Power leads and antenna lines share the hollow arm of a quadcopter. This part holds them apart inside the tube, so that they neither rub nor couple.

- Tube: carbon, 28 mm outside, 26 mm bore. The part is pushed in 82 mm from the end.
- Fixing point: one 2.4 mm hole in the tube wall, for a 2.2 x 6.5 tapping screw from outside.
- First bundle: four supply leads of 2.8 mm and three signal cords of 1.6 mm.
- Second bundle: up to three coaxial lines of 1.2 mm.
- The leads are threaded through after the part is fixed.
- Constant vibration at 35 to 57 Hz, no other load.
- 600 a year.

A disc with two openings does the job. It is 25.6 mm across, which leaves 0.2 mm all round in the bore, so it slides 82 mm deep without force. At 8 mm thick it can't tip on the way.

The power leads and cords pass through a 13 mm round hole, set 4 mm off centre. The coaxial lines have a slot of 10 x 6 mm on the other side. A web of 2 mm keeps the bundles apart, and the rim is nowhere thinner than about 2 mm.

The screw enters from the side, square to the line through both openings, where there is most material. Its 1.7 mm pilot ends just short of the large hole, so the tip can't touch a lead. About 5 mm of thread holds.

I sinter it in PA12, which insulates, has no burrs to cut the leads, and needs no mould for 600 pieces.

The model, in build123d:

```python
"""Harness guide. Holds the coaxial lines apart from the supply leads and signal cords inside the arm's tube.

The origin is on the tube's axis, level with the fixing hole 82 mm from the tube's end; z runs along the tube.
"""

from build123d import *

CROSS_D = 28
TUBE_WALL = 1
SMALL_PILOT = 1.7
UNDER = (Align.CENTER, Align.CENTER, Align.MAX)
CUT = Mode.SUBTRACT


def across(y):
    """The plane at y that faces -y: its axes are x and z."""
    return Plane.XZ.offset(-y)


def holes(plane, points, diameter, depth):
    """Plain holes from a plane into the piece that is being built."""
    with Locations(plane), Locations(*points):
        Cylinder(diameter / 2, depth, align=UNDER, mode=CUT)


with BuildPart() as guide:
    with BuildSketch():
        Circle(CROSS_D / 2 - TUBE_WALL - 0.2)
        with Locations((4, 0)):
            Circle(6.5, mode=CUT)
        with Locations((-7.5, 0)):
            SlotOverall(10, 6, rotation=90, mode=CUT)
    extrude(amount=4, both=True)
    holes(across(-CROSS_D / 2), [(0, 0)], SMALL_PILOT, 7.5)

result = guide.part
```
